- Carries a delivery robot's upper body on its base tub. 100 a year.
- Datum: the middle; x across, y along, in mm.
- Lies on a tray with a flat floor 580 x 730, corner radius about 70, over the tub's flange, whose outer edge is at ±292.
- Tub: M5 at (±282, 0), (±282, ±235) and (±170, ±282); M6 at (±282, ±150).
- Posts, 30 square, M6: (±252, ±235) and (±138, ±338); 80 N each on bumps.
- Shelf pillars, M5: (±45, ±316) and (±205, ±296).
- Battery and boards below are serviced from above. A 460 x 480 cover carries 200 N of goods, with M4 screws at (±224, 0), (±224, ±170) and (±65, ±233).
- Cables in 20 mm grommets: (±90, ±254) and (0, -335). Speaker, 4.2 mm tapping screws: (±30, -323).
- Rainwater must leave near (±215, ±340).

Everything that meets this part lies in one plane, so it is a flat plate. I laser-cut the outline, the opening and every hole in one pass from 3 mm 5052-H32, which needs no paint under the body.

The worst place is an end post, 46 mm outside the flange. Taking a 100 mm wide strip of plate, 80 N x 46 mm / (100 x 3²/6) = 25 MPa, well below this sheet's yield.

The outline is 578 x 728 mm, just inside the tray's flat floor, so the edge doesn't ride up its rounded corner.

The 424 x 440 mm opening leaves the cover an 18 to 20 mm border to rest on. Ten 5.4 mm holes take press-in M4 nuts, so that the cover comes off from above with no hand underneath. The pillars' M5 holes are 5.5 mm and the posts' M6 holes 6.6 mm. Over the tub, those sizes would leave the screws only 0.25 and 0.3 mm each way, and its bent and welded flanges can stray by up to 1 mm. So the ten M5 holes there are 7 mm and the four M6 holes 8 mm, which gives 1 mm each way, with large washers (15 and 18 mm across) under the screw heads. The M5 washers take up 1.2 mm of the screws, so the six in the tub's 3 mm side flanges are 16 mm long; the four at its ends stay at 12 mm, to clear the bumper below them. The tray's holes for all these screws are 7 mm, and I ask its designer to open the four for M6 to 8 mm. Four 8 mm holes drain the corners.

The part in CadQuery (millimetres):

```python
"""Deck."""

import math
import cadquery as cq


def sin(angle):
    return math.sin(math.radians(angle))


def cos(angle):
    return math.cos(math.radians(angle))


def both(points):
    """Points and their mirror images across the first coordinate."""
    return [(s * p[0], *p[1:]) for p in points for s in ((1, -1) if p[0] else (1,))]


def four(x, y):
    return [(x, y), (-x, y), (-x, -y), (x, -y)]


CLEAR = {3: 3.4, 4: 4.5, 5: 5.5, 6: 6.6, 8: 9.0}
CLINCH_HOLE = {3: 4.2, 4: 5.4, 5: 6.4}
TUB_CLEAR = {5: 7, 6: 8}  # the tub's flanges stray by up to 1; large washers cover these holes
RISER_Y = 150
FLANGE_HOLE = 282
SIDE_NUTS, END_NUTS = [0, -235, 235], [-170, 170]
BODY_Y, FLAT_X, BOW_R, BOW_ANGLE, CORNER_R = 385, 130, 520, 12, 91
CORNER_AT = (FLAT_X + (BOW_R - CORNER_R) * sin(BOW_ANGLE), BODY_Y - BOW_R + (BOW_R - CORNER_R) * cos(BOW_ANGLE))
BODY_X = CORNER_AT[0] + CORNER_R
DECK_T = 3
DECK_IN = 21
DECK_OPENING = (424, 440)
HATCH_SCREWS, LOOM_PORTS, LOOM_D, DRAINS, DRAIN_D = four(224, 170) + both([(224, 0)]) + four(65, 233), four(90, 254), 20, four(215, 340), 8
POSTS = four(252, 235) + four(138, 338)
PILLARS = both([(45, 316), (205, 296)])
POD_SCREWS = both([(30, -323)])
POD_PORT = (0, -335)


def plan(inset):
    """The body's outline."""
    end, side = BODY_Y - inset, BODY_X - inset
    bow_x = FLAT_X + (BOW_R - inset) * sin(BOW_ANGLE)
    bow_y = BODY_Y - BOW_R + (BOW_R - inset) * cos(BOW_ANGLE)
    return (
        cq.Workplane("XY")
        .moveTo(0, -end)
        .lineTo(FLAT_X, -end)
        .tangentArcPoint((bow_x, -bow_y), relative=False)
        .tangentArcPoint((side, -CORNER_AT[1]), relative=False)
        .lineTo(side, CORNER_AT[1])
        .tangentArcPoint((bow_x, bow_y), relative=False)
        .tangentArcPoint((FLAT_X, end), relative=False)
        .lineTo(0, end)
        .mirrorY()
    )


DECK_SCREWS = both([(FLANGE_HOLE, y) for y in SIDE_NUTS]) + [(x, s * FLANGE_HOLE) for x in END_NUTS for s in (-1, 1)]
RISERS = four(FLANGE_HOLE, RISER_Y)
ALL_PILLARS = [(x, s * y) for s in (-1, 1) for x, y in PILLARS]

opening = cq.Workplane("XY").rect(*DECK_OPENING).extrude(DECK_T).edges("|Z").fillet(20)

result = (
    plan(DECK_IN)
    .extrude(DECK_T)
    .cut(opening)
    .faces(">Z")
    .workplane(origin=(0, 0, 0))
    .pushPoints(DECK_SCREWS)
    .hole(TUB_CLEAR[5])
    .pushPoints(RISERS)
    .hole(TUB_CLEAR[6])
    .pushPoints(ALL_PILLARS)
    .hole(CLEAR[5])
    .pushPoints(POSTS)
    .hole(CLEAR[6])
    .pushPoints(POD_SCREWS)
    .hole(CLEAR[4])
    .pushPoints(HATCH_SCREWS)
    .hole(CLINCH_HOLE[4])
    .pushPoints(LOOM_PORTS + [POD_PORT])
    .hole(LOOM_D)
    .pushPoints(DRAINS)
    .hole(DRAIN_D)
)
```
